Equipment plates hang under two parallel carbon rails on an aircraft, and are slid fore and aft to balance it. One clamp on each rail carries each plate.

Datum: the rail's axis, midway along the clamp.

- Rail: 9.9 to 10.0 mm outside, 1 mm wall; point pressure would crush it.
- Plate: upper face 7 mm below the axis. Its M3 screws come from below, 10 mm inboard of the axis and 14 mm either side of the middle. Its edge is 4 mm inboard of the axis; on the battery's plate, only along a notch 39 mm long, midway along which the clamp sits.
- Battery: under one of the plates, with its top 8 mm below the plate's upper face. It reaches 1 mm outboard of the axis.
- Heaviest plate: 73 N, so 37 N a clamp.
- The clamp is released and tightened from outboard with one key, while the plate stays fitted.
- It must hold its place under vibration.
- 800 a year.

The section is the same from end to end, so lengths of 6061-T6 profile, 36 mm long, need only a reamed bore, screw holes and a slit.

To spare the rail, the clamp closes round it instead of pressing a screw on it. The bore is 10.1 mm, with walls of about 2 mm that can flex. Below it, two jaws stand 1.2 mm apart. One M3 screw, 8.6 mm below the axis, draws them together. Its head faces outboard, and its thread is in the inner jaw.

The jaws reach 4.8 mm below the plate's upper face, which leaves 3.2 mm to the battery. They start 3.5 mm inboard of the axis, which leaves 0.5 mm to the plate's edge. The plate screws to a foot beside the jaws, 5.5 mm thick, so the rail can be released without loosening the plate. The 36 mm length leaves 4 mm beyond each plate screw's centre, and 1.5 mm to each end of the notch.

The model, in build123d:

```python
"""Rail clamp. The origin is the datum; the rail runs along z, y is up and x points outboard."""

from build123d import *

SIDES = (1, -1)
UP = (Align.CENTER, Align.CENTER, Align.MIN)
DOWN = (Align.CENTER, Align.CENTER, Align.MAX)
CLEAR = {2: 2.2, 3: 3.2}  # close clearance holes
SLIT_W = 1.2
SLIDER_L, SLIDER_R, SLIDER_BORE, SLIDER_BOSS, SLIDER_LUG, SLIDER_FOOT = 36, 7, 10.1, 9, 13.5, 5.5  # the bore is reamed, so that it grips the rail before the jaws meet
SLIDER_SCREW_X, SLIDER_SCREW_Y = 10, 14
SLIDER_JAW_X, SLIDER_JAW_Y, SLIDER_SLIT_X, SLIDER_PINCH_Y = -3.5, -11.8, 2.1, -8.6  # the jaws under the rail, their slit and their screw


def facing(point, way):
    """The place at a point whose z axis runs along a way."""
    return Plane(origin=point, z_dir=way).location


def rounded(*points):
    """A flat outline from (x, y) points; a third number rounds that corner."""
    with BuildSketch() as sketch:
        Polygon(*[p[:2] for p in points], align=None)
        for x, y, radius in [p for p in points if len(p) == 3]:
            fillet(sketch.vertices().sort_by_distance((x, y, 0))[0], radius)
    return sketch.sketch


def slider_section(*inner_side):
    """The clamp's outline: a ring, and under it the block that is later slit into two jaws."""
    outline = rounded((SLIDER_JAW_X, -SLIDER_R, 0.4), (SLIDER_JAW_X, SLIDER_JAW_Y, 1), (SLIDER_BOSS, SLIDER_JAW_Y, 0.4), (SLIDER_BOSS, -5, 1),
                      (SLIDER_R, -3, 2), (SLIDER_R, SLIDER_R, SLIDER_R - 0.1), (-SLIDER_R, SLIDER_R, SLIDER_R - 0.1), *inner_side)
    with BuildSketch() as profile:
        add(outline)
        Circle(SLIDER_BORE / 2, mode=Mode.SUBTRACT)
    return profile.sketch


def clamp_section():
    foot = SLIDER_FOOT - SLIDER_R  # the plates are screwed to it
    return slider_section((-SLIDER_R, foot, 1), (-SLIDER_LUG, foot, 1), (-SLIDER_LUG, -SLIDER_R, 1))


def pinch_clamp(profile, length):
    with BuildPart() as clamp:
        extrude(profile, length / 2, both=True)
        with Locations((SLIDER_SLIT_X, 0)):
            Box(SLIT_W, -SLIDER_JAW_Y, length, align=(Align.CENTER, Align.MAX, Align.CENTER), mode=Mode.SUBTRACT)
        with Locations(facing((SLIDER_SLIT_X, SLIDER_PINCH_Y, 0), (1, 0, 0))):
            Cylinder(CLEAR[3] / 2, SLIDER_BOSS, align=UP, mode=Mode.SUBTRACT)
            Cylinder(1.5, SLIDER_SLIT_X - SLIDER_JAW_X, align=DOWN, mode=Mode.SUBTRACT)  # M3
    return clamp.part


blank = pinch_clamp(clamp_section(), SLIDER_L)
with BuildPart() as clamp:
    add(blank)
    with Locations(*[facing((-SLIDER_SCREW_X, 0, s * SLIDER_SCREW_Y), (0, 1, 0)) for s in SIDES]):
        Cylinder(1.5, 2 * SLIDER_R, mode=Mode.SUBTRACT)  # M3

result = clamp.part
```
